A thief may drill through the 9.5 mm mild steel door of a wall safe to reach its lock, and this piece lies on the door's inner face to stop him. With the knob's spindle as datum (x to the opening side, y up, in mm), it must guard the blocking lever's nose out to (35,60) and an electromagnet that reaches (33,115), and stay under the lever, which turns 4.7 above the door. It has to clear a 20 mm washer on the spindle, posts of 12 mm at (1,58) and (30,−20), each with a 3 mm weld round its foot, and M3 screws at (0,84) and (0,104) that pass into the door; 2,000 a year.

The plate has to be harder than the door and still weldable, so it is wear steel of 450 HB, 2.66 mm thick. That leaves 2 mm under the lever.

Such steel is poor to drill, so the laser cuts the outline and every hole. The plate runs from 20 mm on the hinge side of the spindle to 48 mm on the other, and from 18 mm below it to 119 above, past nose and electromagnet. The lower corner is cut away round the post at (30,−20).

Holes are kept small, since each is a way in: 22 mm round the washer, 19 mm round the other post and its weld, and 4.5 mm for the two screws. Corners have 4 mm radii. It is welded to the door with little heat, to keep its hardness.

CAD program (CadQuery, mm):

```python
"""Anti-drill plate. The origin is the middle of the door's inner face, so the spindle stands at (88, 0)."""

import cadquery as cq

SLIDE_T = 2.66
STUD_D = 12
SPINDLE_X = 88
LEVER_AT = (89, 58)
BRACKET_SCREWS = [(88, 84), (88, 104)]

plate = (
    cq.Workplane("XY")
    .polyline([(68, -18), (100, -18), (110, -4), (136, -4), (136, 119), (68, 119)])
    .close()
    .extrude(SLIDE_T)
    .edges("|Z")
    .fillet(4)
    .faces(">Z")
    .workplane(origin=(0, 0, 0))
    .pushPoints([(SPINDLE_X, 0)])
    .hole(22)
    .pushPoints([LEVER_AT])
    .hole(STUD_D + 7)
    .pushPoints(BRACKET_SCREWS)
    .hole(4.5)
)

result = plate
```
